- Stops warm air inside a cabinet from slipping round a refrigeration condenser, so that its fan draws only fresh air through a window in the cabinet's side.
- Datum: the window's centre, on the inner face of the side sheet.
- Window: 250 x 250 mm, corners rounded to 10 mm.
- The condenser's finned face is 270 x 270 mm, on the same centre and parallel to the sheet, 14.5 mm away. That gap may vary by 2 mm or so.
- The side sheet, with the part on it, is lowered past the fins from above.
- The unit vibrates. Air is at room temperature, up to 30 °C, and dusty.
- One per machine, 300 a year.

A soft frame squeezed between sheet and fins closes the gap without passing on vibration. I choose foam 20 mm thick. In the 14.5 mm gap it is squeezed by 5.5 mm, or 27 %. If the gap grows to 16.5 mm, 3.5 mm of squeeze remains.

The opening repeats the window, 250 mm square with 10 mm corners, so the foam takes nothing from the airflow. The outside is 270 mm square, level with the edge of the fins. That leaves a band 10 mm wide, which is narrow for its height, so it is glued to the sheet all round.

It is laser-cut from sheet foam in one piece, with no joints at the corners to leak. The risk is in assembly, because the band drags down the fins as the side is lowered. The foam has to be soft enough to slide without rolling over, which I would try on the first machine.

The model, in build123d:

```python
"""Condenser seal. It closes the gap between the freezer's side and the coil, so that the fan draws only fresh air."""

from build123d import *

AIR_WAY = 250
AIR_SEAL = 10
AIR_SEAL_T = 20


def plate(shape, t, *cuts):
    """A flat piece on z = 0: its outline less its holes and cut-outs."""
    with BuildPart() as part:
        with BuildSketch():
            add(shape)
            for cut in cuts:
                add(cut, mode=Mode.SUBTRACT)
        extrude(amount=t)
    return part.part


result = plate(Rectangle(AIR_WAY + 2 * AIR_SEAL, AIR_WAY + 2 * AIR_SEAL), AIR_SEAL_T, RectangleRounded(AIR_WAY, AIR_WAY, 10))
```
